- Closes the outside of a tilting motor pivot and clamps it. Datum: the ring's outer face.
- The ring is glass-filled nylon, 24.5 mm outside with a 10 mm bore, which has no chamfer at this face. The cap centres in that bore.
- Inside the bore a fixed spigot ends 1.6 mm below the face. It holds an M3 thread on the axis, and the cap must never touch it.
- Screw: M3 x 8 socket head, head 5.5 across and 3 high, with at least 4.5 mm in the thread. Nothing may snag on grass or gates.
- Clamping force about 500 N, slackened and tightened at every change of tilt.
- Outermost part of the frame, in plain sight; should help to find it in grass.
- Needed: 8,000 a year.

The cap is round about one axis and is tightened again and again, so it is turned from 6061 bar in one set-up. Blue anodising makes it easy to see.

A pilot of 9.9 mm centres it in the ring. It is 1 mm long, which leaves 0.6 mm to the spigot, so the screw's whole force goes into the ring.

The flange is 17 mm across. On nylon the 500 N spread over π/4 x (17² - 10²) = 148 mm², or 3.4 MPa.

The screw's seat lies 1.5 mm above the ring's face. The screw then reaches 6.5 mm past that face and has 4.9 mm in the thread. A 6 mm counterbore, 3 deep, takes the head flush. From a 0.8 mm rim the outside slopes in to 8.5 mm at the top, so a blade of grass or a gate slides off; 1.25 mm of wall is left round the counterbore.

CAD program (build123d, mm):

```python
"""Cap."""

from build123d import *

M3_CLEAR = 3.2
PIVOT_D, PIVOT_PLAY = 10, 0.1
CAP_D, CAP_TOP_D, CAP_H, CAP_RIM = 17, 8.5, 4.5, 0.8
CAP_PILOT, CAP_BORE, CAP_SEAT = 1, 6, 1.5
EDGE = 0.3


def turned(*profile):
    """A solid of revolution about Z from points (radius, height)."""
    with BuildPart(mode=Mode.PRIVATE) as body:
        with BuildSketch(Plane.XZ):
            Polygon(*profile, align=None)
        revolve(axis=Axis.Z)
    return body.part


pilot = (PIVOT_D - PIVOT_PLAY) / 2
with BuildPart() as cap:
    add(turned((0, -CAP_PILOT), (pilot - EDGE, -CAP_PILOT), (pilot, EDGE - CAP_PILOT), (pilot, 0), (CAP_D / 2, 0), (CAP_D / 2, CAP_RIM), (CAP_TOP_D / 2, CAP_H), (0, CAP_H)))
    with Locations((0, 0, CAP_H)):
        CounterBoreHole(M3_CLEAR / 2, CAP_BORE / 2, CAP_H - CAP_SEAT)

result = cap.part
```
